A drone's camera head, 0.3 kg in all, hangs under the fuselage floor on soft dampers. The part between dampers and pan motor is to be designed. Datum: pan axis.
- Dampers: four, 12 mm across, on a 48 × 44 mm grid, 10 mm high, with M3 threads facing down.
- Fuselage floor: a 24 mm hole on the axis.
- Pan motor below: 35 mm diameter, 18 mm high, four M2.5 threads on a 19 mm circle, 7 mm hollow shaft.
- Pan must stop at 165° each way. The moving stop is a 6 mm peg at 23 mm radius, pointing straight back at rest and reaching 11 mm up from the motor's lower face.
- One 4.5 mm lead comes from above, held in an 11.5 mm rubber boot that grips 8 mm deep. Below the boot its cores twist with the pan.
- Landing: 11 g. Dry outdoor use.
- 50 a year.

The head weighs 32 N at 11 g, so each damper carries about 8 N. Two crossed arms, 12 mm wide and 4 mm thick, reach from a 39 mm disc to the damper screws. They see 8.1 × 13 / 32 = 3.3 MPa, which PA12 takes easily.

Twisting cores need length. A hollow mast rises 74 mm from the disc, and the boot sits in its top. Below the boot the cores have 70 mm of mast and 18 mm of motor to take up 165°. The mast is 14 mm outside and 11.6 mm inside, and stands free in the floor's hole with 5 mm all round, so the dampers can move.

One 6 mm peg at 23 mm radius, straight ahead, stops both directions: two such pegs touch when 15° apart, which leaves 165° each way. It is 11 mm long and overlaps the moving peg by 4 mm.

Mast, arms and peg come out of the powder printer as one piece.

The part in CadQuery (millimetres):

```python
"""Gimbal hanger. Hangs on the dampers, and carries the pan motor.

Drawn from the point where the gimbal's roll and pitch axes meet, y ahead and z up:
the pan axis stands at x = 0, y = -16, and the plate's lower face, on the pan motor, lies at z = 68.
"""

import math
import cadquery as cq

SIDES = (1, -1)  # right, left
DAMPER = (12, 10)
PAN_BACK = 16
YOKE_TOP = 50
GIMBAL_T = 4
GIMBAL_MOTOR, GIMBAL_CIRCLE = (35, 18), 19  # 2804, four M2.5
GIMBAL_DAMPERS = (48, 44)
MAST_D = 14
MAST_BORE = 11.6
MAST_H = 74
PAN_FACE = YOKE_TOP + GIMBAL_MOTOR[1]
STOP_D, STOP_R, STOP_LENGTH = 6, 23, 11
CLEAR = {2.2: 2.5, 2.5: 2.9, 2.9: 3.2, 3: 3.4, 4: 4.5, 5: 5.5}


def stop_peg():
    """Stands beside the motor, on an ear of the plate."""
    ear = face.center(0, STOP_R - 5).slot2D(STOP_D + 12, STOP_D + 2, 90).extrude(GIMBAL_T)
    peg = face.center(0, STOP_R).circle(STOP_D / 2).extrude(-STOP_LENGTH)
    return ear.union(peg)


face = cq.Workplane("XY", origin=(0, -PAN_BACK, PAN_FACE))
slant = math.degrees(math.atan2(*GIMBAL_DAMPERS[::-1]))

hanger = face.circle(GIMBAL_MOTOR[0] / 2 + 2).extrude(GIMBAL_T)
for side in SIDES:
    hanger = hanger.union(
        face.slot2D(math.hypot(*GIMBAL_DAMPERS) + DAMPER[0], DAMPER[0], side * slant).extrude(GIMBAL_T)
    )
hanger = (
    hanger.union(stop_peg())
    .union(face.circle(MAST_D / 2).extrude(GIMBAL_T + MAST_H))
    .cut(face.circle(MAST_BORE / 2).extrude(GIMBAL_T + MAST_H))
    .cut(face.polarArray(GIMBAL_CIRCLE / 2, 45, 360, 4).circle(CLEAR[2.5] / 2).extrude(GIMBAL_T))
    .cut(face.rarray(*GIMBAL_DAMPERS, 2, 2).circle(CLEAR[3] / 2).extrude(GIMBAL_T))
)

result = hanger
```
